Where a robot's upper arm meets its shoulder, a ring of screw heads lies open to chips and coolant; this part hides them and turns with the arm. The arm's hub is 120 mm across and ends in a spigot of 116 mm, 9 mm long; z = 0 is the spigot's end, positive toward the shoulder. Twelve M4 cap heads, 7 mm wide on a 121 mm circle, reach back to z = 2. They sit on a standing flange of 130 mm diameter whose face lies at z = 6. The joint swings 185° and nothing may rub. There is no load but its own weight. Quantity: 1,500 a year.

The heads reach out to a diameter of 128 mm, wider than the hub, so the part must flare. It is a thin round ring and is turned from aluminium tube.

Behind z = 0 it slips over the spigot with a bore of 116.1 mm. Only about 2 mm of wall is left at its thin end, too little for screws, so it is glued. The 0.1 mm of play is the glue gap, and 9 mm of length gives about 3,300 mm² of bond.

Outside, a cone leads from 120 mm, flush with the hub, to 133 mm. The front is a rim with a 1.5 mm wall and 130 mm inside, which clears the heads by 1 mm all round and by 1 mm at their ends. The rim stops at z = 5.2, so 0.8 mm stays open to the standing flange.

The part in CadQuery (millimetres):

```python
"""Hub skirt."""

import math
import cadquery as cq

EDGE_BREAK = 0.3
REDUCER_FLANGE, REDUCER_FACE = 12, 21  # J2
PILOT = 3
J2_SEAT = -42
J2_FACE = J2_SEAT - REDUCER_FACE
HUB_SPIGOT, SKIRT, SKIRT_WALL, SKIRT_GAP, GLUE_GAP = (116, 9), 133, 1.5, 0.8, 0.1  # spigot: diameter, length
SKIRT_REACH = J2_SEAT - REDUCER_FLANGE - SKIRT_GAP - J2_FACE - PILOT  # z = 0 lies on the hub's end

collar_r = 120 / 2
skirt_r = SKIRT / 2
bore_r = (HUB_SPIGOT[0] + GLUE_GAP) / 2
collar_top = 1 - HUB_SPIGOT[1]

# Edge break along the sloping underside
slope = math.hypot(skirt_r - collar_r, collar_top)
break_r = EDGE_BREAK * (skirt_r - collar_r) / slope
break_z = EDGE_BREAK * collar_top / slope

profile = [
    (bore_r, -HUB_SPIGOT[1]),
    (collar_r, -HUB_SPIGOT[1]),
    (collar_r, collar_top),
    (skirt_r - break_r, break_z),
    (skirt_r, EDGE_BREAK),
    (skirt_r, SKIRT_REACH),
    (skirt_r - SKIRT_WALL, SKIRT_REACH),
    (skirt_r - SKIRT_WALL, 1),
    (bore_r + EDGE_BREAK, 1),
    (bore_r, 1 - EDGE_BREAK),
]

result = (
    cq.Workplane("XZ")
    .polyline(profile)
    .close()
    .revolve(360, (0, 0), (0, 1))
    .faces("<Z or >Z")
    .edges()
    .chamfer(EDGE_BREAK)
)
```
